A 4 mm signal cable leaves the top of a motor's rear shield and turns forward into the terminal box; this part covers it, sealed against dust and splashes at up to 115 °C. It stands on a flat 50 mm wide and 38 mm long: measured back from the flat's front edge, the cable rises at 20 mm through a grommet with a rim 20 mm across and 2 mm high, and two M4 threads lie at 18 mm, 19.5 mm to either side. A ribbed rubber sleeve of 15.08 mm enters from the front, 13.1 mm above the flat, and its collar ends level with the front edge; a 2 mm rubber frame below is to be squeezed to 1.6 mm. The part goes on before the shield does, 3,000 times a year.

It is a small hood with a closed top, which suits a two-part die: A380, open below, with 1° of draft outside and 2° inside. Only the screw holes and the sleeve's 15 mm hole are drilled, because the sleeve's ribs need a round, parallel seat.

The plan is 29.8 mm wide, with a flat front for the sleeve and a round back about the cable. Walls of 3.5 mm leave 22.8 mm inside, just over the 20 mm grommet. The body is 22 mm high with a 2.5 mm top, so the cable has room to turn forward.

The screws sit in ears outside the seal, so they need no sealing. Under each ear a foot reaches 1.6 mm down to the shield. It stops the squeeze at one fifth, however hard the screw is tightened, and keeps the 3.5 mm ears from bending.

The model, in CadQuery:

```python
"""Duct.

y runs to the rear, with the flat's front edge at y = 52; z = 0 is the underside of the walls, 1.6 mm above the flat.
"""

import cadquery as cq

HOUSING_Y = 51
HOUSING_L = 256
HOUSING_END = HOUSING_Y + HOUSING_L
BOX_Y = 255
BOX_WALL = 3.5
OUT_DRAFT, IN_DRAFT = 1, 2
GASKET_GAP = 1.6
FOOT_D = 9
DUCT_W, DUCT_Y, DUCT_H = 29, 72, 22
DUCT_FRONT, DUCT_TOP = HOUSING_END + 0.5 - BOX_Y, 2.5
DUCT_SCREW_X = 19.5
DUCT_SCREW_Y = 70
DUCT_EAR_T = 3.5
SLEEVE_D = 15
SLEEVE_Z = 11.5
CLEARANCE = {3: 3.4, 4: 4.5, 5: 5.5, 6: 6.6}


def duct_plan(inset=0):
    """The duct behind the box, from its flat front to its round end."""
    half, front = DUCT_W / 2 + 0.4 - inset, DUCT_FRONT + inset
    corner = max(4 - inset, 2)
    return (
        cq.Workplane("XY")
        .moveTo(-half, DUCT_Y)
        .lineTo(-half, front + corner)
        .tangentArcPoint((-half + corner, front), relative=False)
        .lineTo(half - corner, front)
        .tangentArcPoint((half, front + corner), relative=False)
        .lineTo(half, DUCT_Y)
        .threePointArc((0, DUCT_Y + half), (-half, DUCT_Y))
        .close()
    )


def duct_body(inset, height, draft):
    return duct_plan(inset).extrude(height, taper=draft).faces(">Z").edges().fillet(1)


def duct_room():
    """The hollow of the duct, open below"""
    return duct_body(BOX_WALL, DUCT_H - DUCT_TOP, IN_DRAFT)


DUCT_SCREWS = [(way * DUCT_SCREW_X, DUCT_SCREW_Y) for way in (-1, 1)]


def duct_casting():
    outside, inside = duct_body(0, DUCT_H, OUT_DRAFT), duct_room()
    ears = (
        cq.Workplane("XY")
        .center(0, DUCT_SCREW_Y)
        .slot2D(2 * DUCT_SCREW_X + FOOT_D + 1, FOOT_D + 1)
        .extrude(DUCT_EAR_T, taper=IN_DRAFT)
    )
    duct = outside.union(ears)
    for x, y in DUCT_SCREWS:
        foot = cq.Solid.makeCone(
            FOOT_D / 2 - 0.6, FOOT_D / 2 - 0.3, GASKET_GAP, pnt=cq.Vector(x, y, -GASKET_GAP)
        )
        duct = duct.union(cq.Workplane(obj=foot))
    return duct.cut(inside)


screw_holes = (
    cq.Workplane("XY")
    .pushPoints(DUCT_SCREWS)
    .circle(CLEARANCE[4] / 2)
    .extrude(DUCT_EAR_T, both=True)
)
sleeve_hole = (
    cq.Workplane("XZ", origin=(0, DUCT_FRONT, SLEEVE_Z))
    .circle(SLEEVE_D / 2)
    .extrude(-2 * BOX_WALL)
)

result = duct_casting().cut(screw_holes).cut(sleeve_hole)
```
